The rear hinge pivot of a pair of binoculars also guides the focus rod and carries one end of the focus nut. Heights are from the body's rear face, in mm.

- Left body: a 13 bore down to −5.55, then a 12 x 0.5 thread to −9.
- Right body's knuckle, 20 across, turns round the pivot. A ring on the 13 journal, its top at −0.9, is pressed down by two nested spring washers, 17.2 across and 1.1 high together when fitted, with 190 N.
- Focus nut: a 10.5 socket whose floor is at −11.8. It turns on the pivot and pushes up against its end.
- Focus rod: 8.44 in diameter, sliding 8. Its 13 collar, 2 thick, must stop with the underside at +16.
- The focus bridge comes down to +18.

A forced focus wheel squeezes the pivot between collar and nut with 1,150 N. Outdoor use; 50,000 a year.

Four fits share one axis, so this is a single turned piece in 6061 aluminium. Journal, thread, nut pilot and rod bore are all cut in one chucking, which keeps them in line.

The journal is 12.97 mm and its end seats at −5.55, so the seat, not the thread, sets the height. A relief lets the thread run out. Below it a 10.44 mm pilot enters the nut's socket. The 8.5 mm bore, almost 28 mm long, guides the rod.

The head is 20.6 mm across, covers the knuckle and stands 0.2 mm above it, which leaves the washers their 1.1 mm. A 13.4 mm counterbore takes the collar and stops it at +16; the top ends at 17.7, under the bridge.

The forced load bears on the end ring, 8.5 to 9.84 mm across: 1,150 / 19.3 = 60 MPa, well within the alloy. Two 1.2 mm holes take a pin spanner.

The part in CadQuery (millimetres):

```python
"""Centre post. Its origin is on the head's underside, 0.2 above the body's rear face."""

import cadquery as cq

BODY_Z, BODY_H = 124.5, 51
ARM_T = 9
KNUCKLE_T = 4.35
KNUCKLE_GAP = 0.3
POST_GAP = 0.2
JOURNAL_D, PIVOT_THREAD, PILOT_H, RELIEF_W, STEM_END = 13, 12, 0.9, 0.9, ARM_T + 0.3
STEM_SHOULDER = KNUCKLE_T + KNUCKLE_GAP + PILOT_H
POST_D = 20.6
POST_TOP = 68.7
POST_H = POST_TOP - BODY_H - POST_GAP
POST_PINS = 16
DRUM_SOCKET = 10.5
NUT_TOP = 39.2
ROD_D = 8.5
ROD_COLLAR_D = 13
ROD_COLLAR_H = 2
BRIDGE_Z = 193.5


def turned(*corners):
    """A body of revolution from its (radius, height) corners."""
    return cq.Workplane("XZ").polyline(corners).close().revolve(360, (0, 0, 0), (0, 1, 0))


def stem():
    """Journal, relief and thread of a hinge pivot, by their depth from the housing's face. The journal's end seats in the left knuckle's pilot."""
    journal, thread, start = JOURNAL_D / 2 - 0.015, PIVOT_THREAD / 2, STEM_SHOULDER + RELIEF_W
    return [(journal, STEM_SHOULDER), (thread - 0.4, STEM_SHOULDER), (thread - 0.4, start), (thread, start), (thread, STEM_END - 0.3), (thread - 0.3, STEM_END)]


def post_stem():
    """The stem by its heights from the post's head, and on its end the pilot that is the focus nut's rear bearing."""
    pilot, end = DRUM_SOCKET / 2 - 0.03, BODY_H - NUT_TOP
    return [(r, -POST_GAP - z) for r, z in (*stem(), (pilot, STEM_END), (pilot, end - 0.3), (pilot - 0.3, end))]


top, floor, bore = POST_H, BRIDGE_Z - BODY_Z - BODY_H - POST_GAP - ROD_COLLAR_H, ROD_D / 2
below = [(POST_D / 2, 0), (stem()[0][0], 0), *post_stem()]
post = (
    turned(*below, (bore, below[-1][1]), (bore, floor), (ROD_COLLAR_D / 2 + 0.2, floor), (ROD_COLLAR_D / 2 + 0.2, top), (POST_D / 2 - 0.4, top), (POST_D / 2, top - 0.4))
    .faces(">Z")
    .workplane(origin=(0, 0, top))
    .rarray(1, POST_PINS, 1, 2)
    .hole(1.2, 1.5)  # for a pin spanner
)

result = post
```
